Enclose the drive and controller of a wall-mounted transfer switch, 20,000 a year. It goes on from the front, over mounted drive, bars and wires. In mm: x from the centreline, z up from the base plate's lower edge, d forward from the plate.

M4 screws: (±42.7, 10.3) and (±24, 112). Terminal blocks stand at x = ±47.8 up to d = 46, above z = 138. The load's block stands below you, x = ±29.2, up to z = 16 and d = 46, with ears out to x = ±38. The front cover, 96 wide and from z = 16 to 161, meets you at d = 100; its snap barbs, 8 wide, sit at z = 40 and 130, d = 89.7 to 92.5. Four connectors, 8.6 × 17.2, rise through the top to z = 161.5 at x = ±34.6, d = 24 and 52.

Through both sides pass yokes (radius 22.4 about z = 61, d = 62), load bars (z from 19.2, d to 66.4) and wires (z = 120, d = 62). On the plate, the motor bracket's feet reach x = ±47 at z = 55 to 94, and those of the breakers' cheeks come in to x = ±36.2 between z = 39 and 107. Bar ends leave downward within x = ±22, d = 25 to 28.5. The controller tray's lip, d = 2 to 4.1, needs holding at x = ±36, z = 154 to 157. Side covers close both sides afterwards. Fingers stay out; heat gets out.

Drive, bars and wires are already in place when the housing arrives, so it is a tub without most of its floor and with large windows in both sides. It slides over motor, yokes and bars from the front. Floor remains only at the top, for the upper screws, and in 4 mm thick ears at the bottom.

At the front it is 96 mm wide, more than the 95.6 between the terminal blocks. The 0.6° of draft solves that: at d = 46 the width is down to 94.9.

Flame-retardant PC-ABS takes the snaps and the heat. The walls are 2 mm, the lower one 1.5 to pass under the load bars. In the mould the core forms the inside, and four slides form the walls with their openings.

Snap windows of 8.4 × 3.2 mm take the cover's barbs. Two lugs hold the tray's lip against the floor. Three slots above and two below let air through; at 2.5 mm wide they stop a finger.

The model, in CadQuery:

```python
"""Centre housing. A tub that opens to the front; its floor and sides are cut away for drive, yokes and bars.

It lies on its back: X is the brief's x, Y its z (up), and Z its d (forward from the plate).
"""

import cadquery as cq
from math import radians, tan

DRAFT = 0.6
WALL = 2
M4_CLEAR = 4.5
PITCH = 18
EAR_T = 4
BAR_D = 25.5
BODY_Z = 16
LOW_EAR_Z = 10.3
HOUSE_W = 96
HOUSE_TOP = 161
HOUSE_CORNER = 1.6
SEAM_D = 100
VENT_D, VENT = (67, 76, 85), (76, 2.5)
PLUG_X = 34.6
PLUG_D = (24, 52)
HEADER = (8.6, 17.2, 12)
HOUSE_EAR_X, HOUSE_SCREW = 42.7, (24, 112)
SIDE_CORE = 44.5  # the side openings are cored in to here
SILL_T = 1.5  # the lower wall, which passes 0.6 under the coat of the lowest load bar on its way in
SIDE_OPENING = [(18.6, -1), (134, -1), (132, 67), (112, 67), (95, 86.5), (50, 86.5), (37, 67), (18.1, 67)]  # height, depth
SNAP_Z = (40, 130)
SNAP_W = 8
SNAP_D = 92.5
CATCH_X, CATCH_W, CATCH_Z, CATCH_D, CATCH_WINDOW = 36, 8, 154, EAR_T + 0.2, 0.5  # lugs of the housing that take the tray's lip
SIDES = (-1, 1)
HOUSE_SCREWS = [(s * HOUSE_EAR_X, LOW_EAR_Z) for s in SIDES] + [(s * HOUSE_SCREW[0], HOUSE_SCREW[1]) for s in SIDES]


def level(z):
    return cq.Workplane("XY", origin=(0, 0, z))


def across(x):
    """Sketch in Y and Z, looking along X."""
    return cq.Workplane("YZ", origin=(x, 0, 0))


def upright(y):
    """Sketch in X and Z; it extrudes toward -Y."""
    return cq.Workplane("XZ", origin=(0, y, 0))


def pad(w, h, r):
    return cq.Sketch().rect(w, h).vertices().fillet(r)


def mirrored(points):
    """A whole outline from its right half."""
    return points + [(-x, y) for x, y in points[::-1]]


def lean(height, draft=DRAFT):
    return height * tan(radians(draft))


def housing_room():
    low, high = BODY_Z + SILL_T, HOUSE_TOP - WALL
    return (
        level(SEAM_D)
        .pushPoints([(0, (low + high) / 2)])
        .placeSketch(pad(2 * inner, high - low, HOUSE_CORNER))
        .extrude(WALL - SEAM_D, taper=DRAFT)
    )


half, inner = HOUSE_W / 2, HOUSE_W / 2 - WALL
ear_w, ear_l, ear_z = 8.4, 13, LOW_EAR_Z + 1.8
floor_opening = [(half, SIDE_OPENING[0][0]), (half, 126), (33, HOUSE_SCREW[1] - 7)]
bar_opening = [(PITCH + 8, -1), (PITCH + 7, BAR_D + 8)]
snap_hole, snap_at = (SNAP_W + 0.4, 3.2), SNAP_D - 1.55
header_hole = [size + 0.6 for size in HEADER[:2]]

body = (
    level(SEAM_D)
    .pushPoints([(0, (BODY_Z + HOUSE_TOP) / 2)])
    .placeSketch(pad(HOUSE_W, HOUSE_TOP - BODY_Z, HOUSE_CORNER))
    .extrude(-SEAM_D, taper=DRAFT)
)
ears = (
    level(EAR_T)
    .pushPoints([(s * HOUSE_EAR_X, ear_z) for s in SIDES])
    .placeSketch(pad(ear_w, ear_l, 1.5))
    .extrude(-EAR_T, taper=DRAFT)
)
body = body.union(ears).cut(housing_room())

floor_cut = level(0).polyline(mirrored(floor_opening)).close().extrude(WALL)
body = body.cut(floor_cut.edges("|Z").edges(">>Y[1]").fillet(3))

for s in SIDES:
    body = body.cut(across(s * SIDE_CORE).polyline(SIDE_OPENING).close().extrude(2 * s * WALL))
    body = body.cut(
        across(s * (inner - WALL / 2))
        .pushPoints([(z, snap_at) for z in SNAP_Z])
        .rect(*snap_hole)
        .extrude(2 * s * WALL)
    )

body = body.cut(upright(HOUSE_TOP).pushPoints([(0, d) for d in VENT_D]).slot2D(*VENT).extrude(2 * WALL))
body = body.cut(
    upright(HOUSE_TOP)
    .pushPoints([(s * PLUG_X, d) for s in SIDES for d in PLUG_D])
    .rect(*header_hole)
    .extrude(2 * WALL)
)
body = body.cut(upright(BODY_Z).pushPoints([(0, d) for d in VENT_D[1:]]).slot2D(*VENT).extrude(-2 * WALL))  # air inlet

bar_cut = upright(BODY_Z).polyline(mirrored(bar_opening)).close().extrude(-2 * WALL)
body = body.cut(bar_cut.edges("|Y").edges(">Z").fillet(1))
body = body.cut(level(0).pushPoints(HOUSE_SCREWS).circle(M4_CLEAR / 2).extrude(EAR_T))

for s in SIDES:  # a lug for the tray's lip, over a window in the floor
    wall = HOUSE_TOP - WALL
    lug = level(CATCH_D).center(s * CATCH_X, (CATCH_Z + wall) / 2).rect(CATCH_W, wall - CATCH_Z).extrude(WALL)
    low, high = CATCH_Z - CATCH_WINDOW, wall - lean(SEAM_D - EAR_T - WALL / 2)
    window = (
        level(0)
        .center(s * CATCH_X, (low + high) / 2)
        .rect(CATCH_W + 2 * CATCH_WINDOW, high - low)
        .extrude(CATCH_D)
    )
    body = body.union(lug).cut(window)

result = body
```
